Motor windings on a 700 V inverter bus need insulation from the steel slots they lie in. This piece lines one slot.

- Stack: 100 mm long, made of punched sheets that may stand up to 0.1 mm out of line.
- Slot, radii from the motor's axis: straight sides 6.5 mm apart at 45.4 mm, opening outwards at 15° to each other, and a round floor of 4.2 mm radius that ends at 57.3 mm.
- The inner end stays open: the coil enters, then a separate wedge closes it and laps this piece from inside.
- 64 wires of 0.8 mm are drawn in along the slot and must not meet the stack's sharp end edges.
- Resin fills what is left. Winding temperature up to 155 °C.
- Quantity: 72,000 a year.

The slot needs as much room for copper as possible, so the liner is thin: 0.25 mm of PET film laminate, with aramid paper faces for the 155 °C winding. Sheet of this kind is cut on a steel-rule die and formed warm over a mandrel, which suits 72,000 pieces a year and needs no mould.

The section is a U that follows the slot 0.1 mm inside its nominal walls. That gap takes up the stagger of the sheets, so the liner slides in without being scraped, and resin later fills it.

It is 106 mm long and stands out 3 mm at each end. The wires therefore leave the slot over insulation, clear of the steel's edge, and the path over the surface to earth is longer. The inner end is left open across its whole width for the coil and the wedge.

CAD program (CadQuery, mm):

```python
"""Slot liner."""

import math
import cadquery as cq

STACK = 100
SLOTS = 24
TOOTH_W = 5.4
SLOT_FLOOR_R = 57.3
SLOT_NECK_R = 45.4
LINER_T, LINER_CUFF = 0.25, 3
STAGGER = 0.1  # of the sheets in the stack: left round each liner, and filled by the resin
SLOT_ANGLE = 360 / SLOTS
SLOT_ROUND_R = (SLOT_FLOOR_R + TOOTH_W / 2) / (1 + math.sin(math.radians(SLOT_ANGLE / 2)))  # centre of the slot's round floor


def polar(r, degrees):
    return r * math.cos(math.radians(degrees)), r * math.sin(math.radians(degrees))


def lean(depth, degrees):
    return depth * math.tan(math.radians(degrees))


def slot_flank(inset, x):
    """Half the width of a slot on the x axis at x, inset from the teeth."""
    return lean(x, SLOT_ANGLE / 2) - (TOOTH_W / 2 + inset) / math.cos(math.radians(SLOT_ANGLE / 2))


def slot_shape(inset, neck):
    """A slot on the x axis between parallel teeth, with a round floor."""
    radius = SLOT_FLOOR_R - SLOT_ROUND_R - inset
    dx, dy = polar(radius, 90 + SLOT_ANGLE / 2)
    return (
        cq.Workplane("XY", origin=(0, 0, -LINER_CUFF))
        .moveTo(SLOT_ROUND_R + dx, dy)
        .lineTo(neck, slot_flank(inset, neck))
        .lineTo(neck, -slot_flank(inset, neck))
        .lineTo(SLOT_ROUND_R + dx, -dy)
        .threePointArc((SLOT_ROUND_R + radius, 0), (SLOT_ROUND_R + dx, dy))
        .close()
    )


LINER_NECK = SLOT_NECK_R + STAGGER

outer, inner = slot_shape(STAGGER, LINER_NECK), slot_shape(STAGGER + LINER_T, LINER_NECK - 1)
liner = outer.extrude(STACK + 2 * LINER_CUFF).cut(inner.extrude(STACK + 2 * LINER_CUFF))

result = liner
```
